A damper's sintered piston must not touch its cylinder. Design the guide ring that keeps them apart.

From the piston's lower face, a groove runs from 1.5 to 11.7 mm. Its floor is 25 mm in diameter, and the piston beside it 26.5 mm. The honed steel cylinder has a 27 mm bore. The ring has to get over the piston's edge into the groove without damage, and then enter the cylinder through a small chamfer.

It slides 100 mm each way at up to 1 m/s in thin damper oil, between -40 and 80 °C. Oil pressure across it reaches 60 bar in rebound; some leakage is acceptable if it stays about constant. We need 20,000 a year.

Bronze-filled PTFE slides on honed steel with little friction, even in cold oil, and the bronze makes it harder wearing. The ring is turned from tube and slit once.

The slit lets it spring open over the 26.5 mm piston. It also takes up growth: PTFE expands by roughly 0.0001 per degree, so a circumference of 82 mm gains about 0.5 mm from 20 to 80 °C. The slit is 1 mm wide and stays open. It leaks a little: where it meets the piston's edge, 1 × 0.25 mm is open.

The inside is 25 mm, resting on the groove's floor. The outside is 26.94 mm, which leaves 0.06 mm in the bore and stands 0.22 mm proud of the piston all round. The width is 10 mm in a 10.2 mm groove, so the ring can settle and still carries side load over nearly the whole groove.

CAD program (FreeCAD, mm):

```python
"""Piston band."""

import FreeCAD as App
import Part
from FreeCAD import Vector

BORE = 27
GROOVE_D = 25
BAND_D, BAND_W, BAND_SLIT = BORE - 0.06, 10, 1

outer = Part.makeCylinder(BAND_D / 2, BAND_W)
inner = Part.makeCylinder(GROOVE_D / 2, BAND_W)
slit = Part.makeBox(BAND_D, BAND_SLIT, 2 * BAND_W, Vector(0, -BAND_SLIT / 2, -BAND_W / 2))
band = outer.cut(inner).cut(slit).removeSplitter()

result = band
Part.show(result)
```
